- Purpose: close the open lower left corner of a robot's rear door, beside the caster. It swings with the door.
- Datum: floor under the axle's middle; x rearward, y to the robot's right, z up, in mm.
- Door's inner faces: side at y −133.4, tail at x 215.9, joined by a slanting facet from x 181.9, y −133.4 to x 215.9, y −101.3. The door's lower edge is at z 66.
- Door's fixing holes, for M3 from outside: x 145 and 174, z 75, in the side.
- The door's caster arch begins at y −76. At this height the caster needs a free radius of 62 about x 181, y 0.
- The battery bay's walls come down to z 69 above this part.
- Door hinge axis: x 135, y −135.
- Load: its own weight and light knocks. Dry rooms.
- One per robot, 400 a year.

Only 3 mm lies between the door's lower edge and the battery bay, so the floor has to be thin sheet. I use 1.6 mm 5052 aluminium, laser-cut, folded once and powder-coated. Its top is at z 67.6, which leaves 1.4 mm under the bay's walls.

One flange, 41 mm long and reaching up to z 81, lies against the door's side. It holds two pressed-in M3 nuts behind the door's holes, so the screws go in from outside and no loose nut has to be held in the corner.

The outline follows the door's tail and facet with a gap of 0.6 to 0.8 mm, which takes up bend errors. Only at the flange's rear end does the fold's relief leave a notch open beside the facet, 6 mm deep and up to 8 mm wide. The inner edge lies at y −76, in line with the arch and 14 mm clear of the caster's sweep. The front edge starts 4 mm behind the hinge axis.

CAD program (CadQuery, mm):

```python
"""Left door floor."""

import cadquery as cq

SHEET = 1.6                      # body sheet; every inside bend radius equals its sheet
HALF = 135                       # half the body's width
INSIDE = HALF - SHEET
FLOOR_Z = 66
TAIL_X, TAIL_HALF, TAIL_CORNER_X = 217.5, 102, 182.5
CASTER_ARCH_HALF = 76
DOOR_AXIS = (135, -HALF)
CLINCH_HOLE = 4.2                # for M3 self-clinching nuts and standoffs

DOOR_FLOOR_SCREWS = [(x, 75) for x in (145, 174)]


def door_floor():
    """Closes a lower corner of the door beside the caster."""
    start, end, wall = DOOR_AXIS[0] + 4, TAIL_CORNER_X - 2.5, -INSIDE
    path = [(wall + 8, FLOOR_Z), (wall, FLOOR_Z), (wall, 81)]
    flange = (
        cq.Workplane("YZ", origin=(start, 0, 0))
        .polyline([*path, (wall + SHEET, 81), (wall + SHEET, FLOOR_Z + SHEET), (wall + 8, FLOOR_Z + SHEET)])
        .close()
        .extrude(end - start)
        .edges("|X and <Y and <Z")
        .fillet(2 * SHEET)
        .edges(cq.selectors.NearestToPointSelector(((start + end) / 2, wall + SHEET, FLOOR_Z + SHEET)))
        .fillet(SHEET)
    )
    corners = [
        (start, wall + 8),
        (start, -CASTER_ARCH_HALF),
        (TAIL_X - 2.2, -CASTER_ARCH_HALF),
        (TAIL_X - 2.2, 1 - TAIL_HALF),
        (end + 7, wall + 6),
        (end, wall + 6),
        (end, wall + 8),
    ]
    floor = (
        cq.Workplane("XY", origin=(0, 0, FLOOR_Z))
        .polyline(corners)
        .close()
        .extrude(SHEET)
        .edges("|Z and <X and >Y")
        .fillet(3)
        .edges("|Z")
        .filter(lambda e: e.Center().x > end + 1)
        .fillet(1)
    )
    screws = (
        cq.Workplane("XZ", origin=(0, wall, 0))
        .pushPoints(DOOR_FLOOR_SCREWS)
        .circle(CLINCH_HOLE / 2)
        .extrude(-SHEET)
    )
    return floor.union(flange).cut(screws)


result = door_floor()
```
